We need the V-0 body of a 1500 V right-angle plug, 200,000 a year. Datum, in mm: the pin's axis at the front face. It insulates a copper contact: socket 8.6 across, 4.6 ahead to 12 behind; lug 10 x 3.5 after it; a 6 barrel pointing down at 12 behind, to 51.3 below, its last 14 free for crimping. In front come a shroud (13.6 bore, wider at mouth, 19.5 collar) and 20 index teeth in a 22 ring; the nose, ending 8.9 ahead, takes a 9.9 sleeve tail and a seal on an 11.5 seat. Below hang an M18 x 1.5 nut with a 13 x 1.5 O-ring, and a cable clamp that must not turn. From the right a slider, 7.4 x 11.4, centred 6.5 behind and 17.5 below, moves 3 against a 3.3 spring; a front cover stops it. Its latch pulls 150 N forward.

The contact has to be both held and insulated, so I mould glass-filled V-0 nylon straight round it. That leaves 2.4 mm of wall round most of the socket in the nose and needs no clip windows.

The mould parts through the neck's axis, 12 mm behind the face, and its halves form the M18 thread. The O-ring must not sit on a seam. Its 13.6 mm seat therefore lies beyond the thread, on a spigot that steps down towards its end, so a slide can draw off it. Six face teeth on that end key the clamp.

The slider runs in a cross channel on two rails. At the channel's mouth the rails are 1.1 mm thick and the play is 0.3 mm a side; the 0.5° draft brings these to 1.43 mm and 0.135 mm at the blind end. The channel opens into the ring cavity so that the latch can reach the collar, and its front wall takes the 150 N.

A horseshoe recess in the back keeps the walls even round the lug. Three gussets join the head to the round shelf over the neck.

The model, in build123d:

```python
"""Housing. Moulded round the riveted socket and lug."""

from math import radians, tan
from build123d import *

DRAFT, GUIDE_DRAFT = 0.7, 0.5
SLOPE = tan(radians(DRAFT))
HEAD_R, HEAD_DROP, HEAD_DEPTH, HEAD_CHAMFER = 12, 25.5, 18, 1.5
RING_PROUD, RING_BORE, CAVITY_D, CAVITY_FLOOR = 1, 22, 20.3, 10.5
INDEX_TEETH, INDEX_LENGTH, INDEX_ROOT, INDEX_TIP = 20, 2.5, 0.8, 0.5
CROWN_STEPS = (8.5, 12), (11, 11.1), (12, 11.1), (12, 11.5), (15.3, 11.1), (15.3, 11.5), (HEAD_DEPTH, 11.4)  # thumb grip, (y, z)
PLUS_Y, PLUS_Z, PLUS_SIZE, PLUS_BAR, PLUS_PROUD = 3.8, -2.6, 3.2, 0.8, 0.25
RECESS_OUT, RECESS_IN, RECESS_FLOOR = 10.2, 6.8, 12.6  # coring of the back
SHELF_T, GUSSET_T, GUSSET_PITCH, GUSSET_TOP = 1.3, 1.3, 4.5, -5  # over the back of the neck
NOSE_D = 13.4
SLEEVE_BACK = -8.9
STEP_ROOT = -5.4
STEP_D, STEP_BORE, STEP_FLOOR = 11.5, 9.9, -3.3
NECK_Y = 12
NECK_BORE = 10.5
NECK_FLOOR = -27.6
THREAD_D = 18
PITCH = 1.5
THREAD_L = 7
LAND_D = 15.5
LAND_L = 1.7
GROOVE_D = 13.6
GROOVE_W = 2.1
DOGS = 6
DOG_D = 13.2
DOG_H = 1
DOG_ROOT = 2.6
DOG_TIP = 1
NECK_L = THREAD_L + LAND_L + GROOVE_W
STROKE = 3
PLAY = 0.3
PAD_Y, PAD_Z, PAD_W, PAD_H, PAD_T, PAD_FACE, PAD_R = 7, -15.2, 8.7, 16.3, 1.4, 12.6, 0.5
SEAM = 0.25
PAD_BACK = PAD_FACE - PAD_T
SLIDER_Y, SLIDER_Z, SLIDER_W, SLIDER_H = 6.5, -17.5, 7.4, 11.4
CHANNEL_END = -10.7
RAIL_Z, RAIL_T, RAIL_H = -16.3, 1.1, 1.5
TOOTH_TOP = -7.2
TOOTH_BACK = 8.5
HOOK_X = -5.6
PEG_W = 2.5
SPRING_Y = 8.4
SPRING_D = 3.3
SPRING_WIRE = 0.5
COVER_X, COVER_Z, COVER_W, COVER_H, COVER_T = -5.85, -20.5, 7.4, 7, 1.5
LEG_SPAN = 5.6
LEG_W = 2.2
LEG_PLAY = 0.15
COVER_LEFT = COVER_X - COVER_W / 2
SOCKET_Y, LIP_BORE, LIP_D, LIP_T = -4.6, 6.2, 7.8, 0.45
LIP_L, LIP_STOCK, LIP_LEAD = 0.9, 0.4, 0.2  # turned straight, with a lead-in for the band
SOCKET_D, SOCKET_BORE, BORE_DEPTH, PIN_DEPTH = 8.6, 7, 12.5, 14.3
BLEED_D, BLEED_Y = 1.2, 13.4  # lets the plating bath through the blind bore; the mould's core pin shuts it
SPIGOT_D, SPIGOT_LEAD, SPIGOT_HOLE, SPIGOT_MOUTH = 5.06, 0.6, 5, 5.6  # the spigot is straight-knurled
RIVET_D, RIVET_H, RIVET_STOCK = 7, 0.7, 1.4  # its end is riveted over the lug
SOCKET_L = NECK_Y - SOCKET_Y
LUG_W, LUG_T, LUG_SHOULDER, LUG_END, SHANK_D = 10, 3.5, -27.1, -51.3, 8
FORGE_DRAFT, FORGE_STOCK = 5, 1
BARREL_D, CRIMP_D, CRIMP_DEPTH, CRIMP_MOUTH, SIGHT_D = 6, 4.5, 10, 5.1, 1.5  # DIN 46235, 10 mm2, die 6; 14 stand free of the neck
SIGHT_Z = LUG_END + CRIMP_DEPTH - SIGHT_D / 2
NUT_D = 21.6
HIGH = (Align.CENTER, Align.MAX)


def facing(y, way):
    """The plane at y that looks to the front (-1) or to the back (1), with z up."""
    return Plane((0, y, 0), x_dir=(-way, 0, 0), z_dir=(0, way, 0))


def inward(x):
    """The plane at x that looks toward -x; its own x is -y."""
    return Plane((x, 0, 0), x_dir=(0, -1, 0), z_dir=(-1, 0, 0))


def span(x0, x1, y0, y1, mode=Mode.ADD):
    """A rectangle of the open sketch, between those edges."""
    with Locations(((x0 + x1) / 2, (y0 + y1) / 2)):
        Rectangle(abs(x1 - x0), abs(y1 - y0), mode=mode)


def point_of(d):
    """Length of the point of a 118 degree drill."""
    return d / 2 / tan(radians(59))


def button_channel():
    """Room for the button, the slider and its tooth."""
    floor = PAD_BACK - STROKE
    with BuildPart() as channel:
        with BuildSketch(inward(PAD_FACE)):
            with Locations((-PAD_Y, PAD_Z)):
                RectangleRounded(PAD_W + 2 * SEAM, PAD_H + 2 * SEAM, PAD_R + 0.1)
        extrude(amount=PAD_FACE - floor, taper=DRAFT)
        with BuildSketch(inward(floor)) as section:
            with Locations((-SLIDER_Y, SLIDER_Z)):
                Rectangle(SLIDER_W + 2 * PLAY, SLIDER_H + 2 * PLAY)
            span(-TOOTH_BACK - PLAY, SLIDER_W / 2 + PLAY - SLIDER_Y, SLIDER_Z, TOOTH_TOP + PLAY)
            with Locations((-SLIDER_Y, RAIL_Z)), GridLocations(SLIDER_W + 2 * PLAY, 0, 2, 1):
                Rectangle(2 * RAIL_H, RAIL_T, mode=Mode.SUBTRACT)
            fillet(section.vertices(), 0.4)
        extrude(amount=floor - CHANNEL_END, taper=GUIDE_DRAFT)
    return channel.part


def dogs(z, play=0):
    """Ring of face teeth that hang from the height z; their flanks find the notches as the nut turns"""
    root, tip, high = DOG_ROOT / 2 + play, DOG_TIP / 2, DOG_H + play
    with BuildPart() as teeth:
        for k in range(DOGS // 2):
            with BuildSketch(Plane.XZ.rotated((0, 0, k * 360 / DOGS))):
                Polygon((-root, z), (-tip, z - high), (tip, z - high), (root, z), align=None)
            extrude(amount=DOG_D, both=True)
        with BuildSketch(Plane.XY.offset(z)):
            Circle(DOG_D / 2 + play)
        extrude(amount=-high, mode=Mode.INTERSECT)
    return teeth.part


def socket_bore():
    """Seat for the band and room for the pin"""
    with BuildPart() as bore:
        with BuildSketch():
            Polygon((0, -LIP_STOCK), (SOCKET_BORE / 2 + LIP_LEAD, -LIP_STOCK), (SOCKET_BORE / 2, LIP_T - 0.1), (SOCKET_BORE / 2, BORE_DEPTH),
                    (LIP_BORE / 2, BORE_DEPTH), (LIP_BORE / 2, PIN_DEPTH), (0, PIN_DEPTH + point_of(LIP_BORE)), align=None)
        revolve(axis=Axis.Y)
    return bore.part


def make_socket(riveted=True, rolled=True):
    """Origin: the middle of its mouth. The spigot is riveted over the lug; after moulding the lip is rolled down on the band."""
    back, r = SOCKET_L + LUG_T, SOCKET_D / 2
    with BuildPart() as socket:
        with BuildSketch() as body:
            span(0, LIP_D / 2, LIP_T if rolled else -LIP_STOCK, LIP_L)
            span(0, r, LIP_L, SOCKET_L)
            span(0, SPIGOT_D / 2, SOCKET_L, back)
            if riveted:
                span(0, RIVET_D / 2, back, back + RIVET_H)
                fillet(body.vertices().group_by(Axis.Y)[-1].sort_by(Axis.X)[-1], 0.5)
            else:
                span(0, SPIGOT_D / 2, back, back + RIVET_STOCK)
                chamfer(body.vertices().group_by(Axis.Y)[-1].sort_by(Axis.X)[-1], SPIGOT_LEAD / 2)
        revolve(axis=Axis.Y)
        add(socket_bore(), mode=Mode.SUBTRACT)
        if rolled:
            with BuildSketch() as lip:
                span(LIP_BORE / 2, LIP_D / 2, 0, LIP_T)
                fillet(lip.vertices().group_by(Axis.Y)[0], 0.3)
            revolve(axis=Axis.Y)
        with Locations((0, BLEED_Y, r)):
            Hole(BLEED_D / 2, r)
    return socket.part


def make_lug(machined=True):
    """Forged pad and turned crimp barrel. Origin: the socket's hole, in the pad's flat face"""
    r, top, end = SHANK_D / 2, 0.5 - HEAD_DROP, LUG_END - FORGE_STOCK
    with BuildPart() as lug:
        with BuildSketch(facing(0, 1)):
            with Locations((0, (top + LUG_W / 2 - 1.8) / 2)):
                SlotOverall(LUG_W / 2 - top + 1.8, LUG_W, rotation=90)
        extrude(amount=LUG_T, taper=FORGE_DRAFT)
        fillet(lug.faces().sort_by(Axis.Y)[-1].edges(), 1)
        with BuildSketch(Plane.XZ) as shank:
            Polygon((0, end), (r, end + r * tan(radians(FORGE_DRAFT))), (r, top), (0, top), align=None)
            for corner, radius in ((0, 0.8), (-1, 1.5)):
                fillet(shank.vertices().group_by(Axis.X)[-1].sort_by(Axis.Y)[corner], radius)
        revolve(axis=Axis.Z)
        if machined:
            with BuildSketch(Plane.XZ):
                span(0, SHANK_D, end, LUG_SHOULDER)
                Polygon((0, LUG_SHOULDER), (0, LUG_END + CRIMP_DEPTH + point_of(CRIMP_D)), (CRIMP_D / 2, LUG_END + CRIMP_DEPTH),
                        (CRIMP_D / 2, LUG_END + (CRIMP_MOUTH - CRIMP_D) / 2), (CRIMP_MOUTH / 2, LUG_END), (BARREL_D / 2, LUG_END),
                        (BARREL_D / 2, LUG_SHOULDER), align=None, mode=Mode.SUBTRACT)
            revolve(axis=Axis.Z, mode=Mode.SUBTRACT)
            with Locations(facing(0, -1)):
                CounterSinkHole(SPIGOT_HOLE / 2, SPIGOT_MOUTH / 2, counter_sink_angle=90)
            with Locations(facing(-BARREL_D / 2, -1) * Pos(0, SIGHT_Z)):  # shows the strands, and lets the plating bath through
                Hole(SIGHT_D / 2, BARREL_D / 2)
    return lug.part


shelf_end, thread_end, neck_end = NECK_Y + NUT_D / 2, -HEAD_DROP - THREAD_L, -HEAD_DROP - NECK_L
with BuildPart() as housing:
    # Head, drafted both ways from the neck's axis
    for way, depth in ((-1, NECK_Y), (1, NUT_D / 2 + 1)):
        with BuildSketch(facing(NECK_Y, way)):
            Circle(HEAD_R)
            Rectangle(2 * HEAD_R, HEAD_DROP, align=HIGH)
        extrude(amount=depth, taper=DRAFT)

    # Front chamfers; the back is cut down to a round shelf with three gussets; thumb steps; the raised ring
    with BuildSketch():
        span(-HEAD_R - 1, HEAD_R + 1, HEAD_DEPTH, shelf_end + 2)
        with Locations((0, NECK_Y)):
            Circle(NUT_D / 2, mode=Mode.SUBTRACT)
        with Locations((-HEAD_R, 0), (HEAD_R, 0)):
            RegularPolygon(HEAD_CHAMFER, 4)
    extrude(amount=-HEAD_DROP, mode=Mode.SUBTRACT)
    with BuildSketch(facing(shelf_end + 2, -1)):
        span(-HEAD_R - 1, HEAD_R + 1, SHELF_T - HEAD_DROP, HEAD_R + 1)
        with GridLocations(GUSSET_PITCH, 0, 3, 1):
            Rectangle(GUSSET_T, HEAD_DROP, align=HIGH, mode=Mode.SUBTRACT)
    extrude(amount=shelf_end + 2 - HEAD_DEPTH, taper=DRAFT, mode=Mode.SUBTRACT)
    with BuildSketch(Plane.YZ):
        Polygon((HEAD_DEPTH, 1), (HEAD_DEPTH, GUSSET_TOP), (shelf_end + 1, SHELF_T - HEAD_DROP + 0.5), (shelf_end + 2, 1), align=None)
        Polygon(*CROWN_STEPS, (HEAD_DEPTH, HEAD_R + 1), (CROWN_STEPS[0][0], HEAD_R + 1), align=None)
    extrude(amount=HEAD_R, both=True, mode=Mode.SUBTRACT)
    with BuildSketch(facing(HEAD_CHAMFER, -1)):
        Circle(HEAD_R - (NECK_Y - HEAD_CHAMFER) * SLOPE)
    extrude(amount=HEAD_CHAMFER + RING_PROUD, taper=DRAFT)

    # Ring cavity and index teeth
    with BuildSketch(facing(-RING_PROUD, 1)):
        Circle(CAVITY_D / 2)
    extrude(amount=RING_PROUD + CAVITY_FLOOR, taper=DRAFT, mode=Mode.SUBTRACT)
    with BuildSketch(facing(-RING_PROUD, 1)):
        Circle(RING_BORE / 2)
        with PolarLocations(0, INDEX_TEETH, 180 / INDEX_TEETH):
            Polygon((CAVITY_D / 2 - 0.2, -INDEX_TIP / 2), (RING_BORE / 2, -INDEX_ROOT / 2), (RING_BORE / 2, INDEX_ROOT / 2),
                    (CAVITY_D / 2 - 0.2, INDEX_TIP / 2), align=None, mode=Mode.SUBTRACT)
    extrude(amount=INDEX_LENGTH, taper=DRAFT, mode=Mode.SUBTRACT)

    # Nose, with the step for its seal and the seat for the sleeve's tail
    with BuildSketch():
        Polygon((0, SLEEVE_BACK), (STEP_D / 2, SLEEVE_BACK), (STEP_D / 2, STEP_ROOT), (NOSE_D / 2, STEP_ROOT),
                (NOSE_D / 2 + (CAVITY_FLOOR - STEP_ROOT) * tan(radians(GUIDE_DRAFT)), CAVITY_FLOOR), (0, CAVITY_FLOOR), align=None)
    revolve(axis=Axis.Y)
    with BuildSketch(facing(SLEEVE_BACK, 1)):
        Circle(STEP_BORE / 2)
    extrude(amount=STEP_FLOOR - SLEEVE_BACK, taper=GUIDE_DRAFT, mode=Mode.SUBTRACT)

    # Neck
    with BuildSketch(Plane.XZ.offset(-NECK_Y)) as neck:
        Polygon((0, 1 - HEAD_DROP), (THREAD_D / 2, 1 - HEAD_DROP), (THREAD_D / 2, thread_end), (LAND_D / 2, thread_end),
                (LAND_D / 2 - LAND_L * SLOPE, thread_end - LAND_L), (GROOVE_D / 2 + GROOVE_W * SLOPE, thread_end - LAND_L),
                (GROOVE_D / 2, neck_end), (0, neck_end), align=None)
        chamfer(neck.vertices().group_by(Axis.X)[-1].sort_by(Axis.Y)[0], PITCH / 2)
    revolve(axis=Axis((0, NECK_Y, 0), (0, 0, 1)))
    with Locations((0, NECK_Y, 0)):
        add(dogs(neck_end))
    with BuildSketch(Plane.XY.offset(neck_end - DOG_H)):
        with Locations((0, NECK_Y)):
            Circle(NECK_BORE / 2)
    extrude(amount=NECK_FLOOR - neck_end + DOG_H, taper=DRAFT, mode=Mode.SUBTRACT)

    # Latch channel, spring post, and the cover's seat, window and leg hole
    add(button_channel(), mode=Mode.SUBTRACT)
    with BuildSketch(Plane.YZ.offset(CHANNEL_END)):
        with Locations((SPRING_Y, COVER_Z)):
            Circle(SPRING_D / 2 - SPRING_WIRE - 0.1)
    extrude(amount=2, taper=5)
    with BuildSketch(facing(0, -1)):
        with Locations((COVER_X, COVER_Z)):
            Rectangle(COVER_W + 2 * SEAM, COVER_H + 2 * SEAM)
    extrude(amount=-COVER_T, mode=Mode.SUBTRACT)
    for right, y0, y1 in ((HOOK_X + PEG_W, 0, SLIDER_Y), (COVER_LEFT + LEG_W, CAVITY_FLOOR - 1, RECESS_FLOOR)):
        with BuildSketch(facing(y0, -1)):
            span(COVER_LEFT - LEG_PLAY, right + LEG_PLAY, COVER_Z - LEG_SPAN / 2 - 0.05, COVER_Z + LEG_SPAN / 2 + 0.05)
        extrude(amount=y0 - y1, mode=Mode.SUBTRACT)

    # Horseshoe recess that keeps the back's walls even
    with BuildSketch(facing(HEAD_DEPTH, -1)):
        for r, mode in ((RECESS_OUT, Mode.ADD), (RECESS_IN, Mode.SUBTRACT)):
            Circle(r, mode=mode)
            Rectangle(2 * r, HEAD_DROP - SHELF_T - 0.1, align=HIGH, mode=mode)
    extrude(amount=HEAD_DEPTH - RECESS_FLOOR, taper=DRAFT, mode=Mode.SUBTRACT)

    # Polarity cross
    with BuildSketch(Plane.YZ.offset(HEAD_R - PLUS_PROUD)):
        with Locations((PLUS_Y, PLUS_Z)):
            Rectangle(PLUS_SIZE, PLUS_BAR)
            Rectangle(PLUS_BAR, PLUS_SIZE)
    extrude(amount=2 * PLUS_PROUD)

    # Room of the contact
    with Locations((0, SOCKET_Y, 0)):
        add([make_socket(), socket_bore()], mode=Mode.SUBTRACT)
    with Locations(facing(NECK_Y, 1)):
        Cylinder(SPIGOT_MOUTH / 2, LUG_T, mode=Mode.SUBTRACT)
    with Locations((0, NECK_Y, 0)):
        add(make_lug(), mode=Mode.SUBTRACT)

result = housing.part
```
